A seabed crawler slides three prongs under packages to lift them. Design the prong; three are needed a year.

Datum: the front face of the carriage, at the height of its flat underside.
- The prong mounts under a beam that reaches 50.8 mm behind the datum and a bracket that reaches 190 mm ahead. The bracket is 114 mm wide.
- Both have pairs of 11 mm holes for M10 bolts, 52 mm apart: one pair 25.4 mm behind the datum, one 130 mm ahead.
- With the lift down, the mounting face is 17 mm above the sand. Bolt heads, 6.4 mm high, hang below the prong.
- One prong may carry a whole package: 893 N, 406 mm ahead of the datum. Packages need support to at least 700 mm.
- It scrapes on sand and stones in sea water, and must be replaceable.

The room below decides this piece. Of 17 mm, bolt heads take 6.4 mm, so a prong 11 mm thick would already touch the sand. I choose 8 mm, which leaves nearly 3 mm.

The load bends the prong about its front bolts, 276 mm back. There, two 11 mm holes leave 92 mm of the 114 mm width: 893 × 276 / 981 mm³ = 250 MPa. Mild steel, at 235 MPa, would take a set. Wear steel of 450 HB has several times that strength and also resists the scraping. The prong bends about 6 mm at the load.

It is laser-cut flat, with the four bolt holes, and painted against the sea. It matches the bracket's width and runs from the beam's rear edge to 813 mm ahead, 864 mm in all. Corners have a 3 mm radius. Four bolts let a worn one be changed.

The model, in CadQuery:

```python
"""Tine: the prong.

X runs across, Y rearward from the carriage's front face, Z up from the prong's underside. The brief's datum, the mounting face, is at Z = 8.
"""

import cadquery as cq

SIDES = (-1, 1)
SQUARE = 50.8
CLEAR = {3: 3.4, 4: 4.5, 5: 5.5, 6: 6.6, 8: 9, 10: 11, 12: 13.5}
TINE_W = 114
TINE_L = 813
TINE_T = 8
BRACKET_BOLT_Y = 130
TINE_BOLT_X = 26
BRACKET_HOLES = [(s * TINE_BOLT_X, -BRACKET_BOLT_Y) for s in SIDES]
TINE_HOLES = BRACKET_HOLES + [(s * TINE_BOLT_X, SQUARE / 2) for s in SIDES]

tine = (
    cq.Workplane("XY")
    .center(0, (SQUARE - TINE_L) / 2)
    .rect(TINE_W, TINE_L + SQUARE)
    .extrude(TINE_T)
    .edges("|Z")
    .fillet(3)
)
holes = cq.Workplane("XY").pushPoints(TINE_HOLES).circle(CLEAR[10] / 2).extrude(TINE_T)

result = tine.cut(holes)
```
